One small ring, used twice on the piston of a hand sprayer: the inner one holds the pump's pressure, the outer one closes an air vent. That makes 4,000,000 a year.

Take the groove's outer end as datum.

- **Groove in the piston:** floor 7.5 mm across, 3.6 mm long toward the pressure. The piston is 9.8 mm across, and the ring must be put on over it.
- **Bore:** 10 mm, smooth, with a lead-in that starts at 11.6 mm. Allow 0.1 mm either way on moulded sizes.
- **Vent:** a 0.8 mm hole in a shallow dish in the bore. The outer ring slides across it on every stroke.

Pressure reaches 6 bar, from the inner side. On the return stroke the pump sucks, and the inner ring must then hold a few hundredths of a bar the other way. The stroke is 10 mm, and the return spring has only 5.7 N left at rest, so friction must be low. Greased at assembly; cold water, cleaners and disinfectant.

A soft lip can follow a bore that varies by 0.1 mm, where a stiff one would leak or jam. I mould the ring in TPE, which also stretches over the piston.

The heel has a 7.1 mm hole, stretched on the 7.5 mm floor so that it grips. From it a lip reaches toward the pressure, 0.75 mm thick at its root and 1.07 mm at its thickest, where the land begins. It is 10.5 mm across when free, so the bore bends it in by 0.25 mm a side, more than the sizes vary. There is open space under the lip: it bends easily when the pressure is low, and pressure spreads it against the bore. On the return stroke only the lip's own squeeze seals, against a few hundredths of a bar of suction. In a 70 Shore A grade, about 5.5 MPa stiff, the hoop tension of a lip 1 mm thick alone presses some 0.5 bar on the bore (5.5 × 0.25/5 × 1/5 = 0.055 MPa), and its bending adds to that.

The lip's nose is bevelled to enter the lead-in, and only a land 0.8 mm long touches the bore, which limits the friction. The whole ring is 3.4 mm long, 0.2 mm shorter than its groove.

The mould parts at the lip's end face and the gate sits behind the heel, so neither seam nor scar crosses the land.

CAD program (FreeCAD, mm):

```python
"""Piston seal."""

import FreeCAD as App
import Part
from FreeCAD import Vector

BORE_R = 5
SEAL_L = 3.4
SEAL_SEAT_R = 3.75
LIP, LIP_T, LIP_LAND, SEAL_STRETCH = 0.25, 0.85, 0.8, 0.2  # the lip is drawn free, and the bore bends it in; its land bridges the vent

hole, lip, heel, root = SEAL_SEAT_R - SEAL_STRETCH, BORE_R + LIP, BORE_R - LIP, -1.2
points = [
    (hole, 0), (hole, root), (heel - LIP_T + 0.1, root), (lip - LIP_T, -SEAL_L), (BORE_R, -SEAL_L), (lip, 0.4 - SEAL_L),
    (lip, 0.4 + LIP_LAND - SEAL_L), (heel, root), (heel - 0.1, 0),
]
profile = Part.makePolygon([Vector(r, 0, z) for r, z in points + points[:1]])
seal = Part.Face(profile).revolve(Vector(0, 0, 0), Vector(0, 0, 1), 360)

result = seal
Part.show(result)
```
